Four M5 x 12 button-head screws hold the control box door of a driverless truck shut, and its 2 mm steel sheet needs backing under each head, because technicians undo these screws often. Each screw's axis is 16 mm from the door's side edge, and behind the sheet it enters an 8 mm thick threaded tab. The pad lies on the door's outer face and must not reach past the edge. With 400 trucks a year, that makes 1,600 pads.

Thin sheet dishes under a screw head that is tightened again and again. A pad 3 mm thick, welded on, brings the metal under the head to 5 mm and spreads the clamping force.

It measures 32 x 44. Half of 32 is the 16 mm from screw to edge, so the pad ends level with the door and can be lined up by eye before welding. The corners have a radius of 3 mm, since hands and cloths pass over them.

The hole is 5.5 mm for the M5 screw. Of the screw's 12 mm, pad and sheet take 5, and 7 mm engages in the 8 mm tab.

S235 welds easily to the door. The pads are laser-cut, many from one sheet, with the hole in the same pass.

The model, in build123d:

```python
"""Door pad."""

from build123d import *

CUT = Mode.SUBTRACT
UPRIGHT = (Align.CENTER, Align.CENTER, Align.MIN)
CLEAR = {3: 3.4, 4: 4.5, 5: 5.5, 6: 6.6, 8: 9, 10: 11, 12: 13.5, 14: 15.5, 16: 17.5, 20: 22}
LID_PAD = (32, 44, 3)


def area(points):
    return sum(a[0] * b[1] - b[0] * a[1] for a, b in zip(points, points[1:] + points[:1])) / 2


def profile(points, plane=Plane.XY):
    """A polygon; a third number rounds that corner."""
    points = list(points) if area(list(points)) > 0 else list(points)[::-1]
    with BuildSketch(plane) as sketch:
        Polygon(*[p[:2] for p in points], align=None)
        for u, v, *radius in points:
            if radius and radius[0]:
                fillet(sketch.vertices().sort_by_distance((u, v, 0))[0], radius[0])
    return sketch.sketch


def panel(u0, u1, v0, v1, radius=0, plane=Plane.XY):
    return profile([(u0, v0, radius), (u1, v0, radius), (u1, v1, radius), (u0, v1, radius)], plane)


def bosses(points, d, height, plane=Plane.XY, mode=Mode.ADD):
    """Cylinders that stand on the plane."""
    with Locations(plane), Locations(*points):
        Cylinder(d / 2, height, align=UPRIGHT, mode=mode)


def drill(points, d, depth, plane=Plane.XY):
    bosses(points, d, depth, plane, CUT)


wide, high, thick = LID_PAD
with BuildPart() as pad:
    extrude(panel(-wide / 2, wide / 2, -high / 2, high / 2, 3), thick)
    drill([(0, 0)], CLEAR[5], thick)

result = pad.part
```
